In a drone's ball camera, the motor on one side of the yoke makes that side heavier by about 4,200 g mm about the roll axis, and this part balances it from the other side. All distances are from the ball's centre along the tilt axis: two screw bosses end at 56.9 mm, their 2.9 mm screws 32 mm from the axis and 32 degrees either side of a centre line, and the moving camera's flat side is at 45.5 mm. A housing 47 mm across fills the middle, and the yoke's shell is a sphere of 73 mm inside radius. It sees damp air, and 100 are needed a year.

The space is a thin curved pocket, so the material has to be dense and rustproof. I laser-cut stainless 304 from 7.94 mm plate and drill it.

The thickness is set by the gap: the weight reaches from the bosses to 49 mm, and the screw heads still clear the moving camera by about 1 mm. Its inner radius of 24.5 mm clears the housing by 1 mm. The outer radius of 44.5 mm stays about 1 mm inside the shell at the bosses' end, where the sphere is narrowest.

That leaves the arc to set the mass. At 106 degrees it weighs about 79 g with its middle 53 mm from the ball's centre, so it gives 79 × 53 = 4,190 g mm. The last few gram-millimetres are left to stick-on weights. Two 3.4 mm holes take the screws.

The part in build123d (millimetres):

```python
"""Counterweight. The origin is on the tilt axis, 49 mm from the ball's centre; z runs outward, from the camera's side to the bosses."""

import math
from build123d import *

CLEAR = {2.5: 2.9, 3: 3.4, 4: 4.5}
BALL_R = 75
COUNTERWEIGHT_T = 7.94
COUNTERWEIGHT_R = (24.5, 44.5)
COUNTERWEIGHT_ARC = 106


def polar(radius, angle):
    return radius * math.cos(math.radians(angle)), radius * math.sin(math.radians(angle))


COUNTERWEIGHT_SCREWS = [polar(32, way * 32) for way in (-1, 1)]

with BuildPart() as weight:
    with BuildSketch() as sector:
        Circle(COUNTERWEIGHT_R[1])
        Circle(COUNTERWEIGHT_R[0], mode=Mode.SUBTRACT)
        Polygon((0, 0), *[polar(2 * BALL_R, way * COUNTERWEIGHT_ARC / 2) for way in (-1, 1)], align=None, mode=Mode.INTERSECT)
        fillet([v for v in sector.vertices() if abs(v.Y) > 1], 2)
        with Locations(*COUNTERWEIGHT_SCREWS):
            Circle(CLEAR[3] / 2, mode=Mode.SUBTRACT)
    extrude(amount=COUNTERWEIGHT_T)

result = weight.part
```
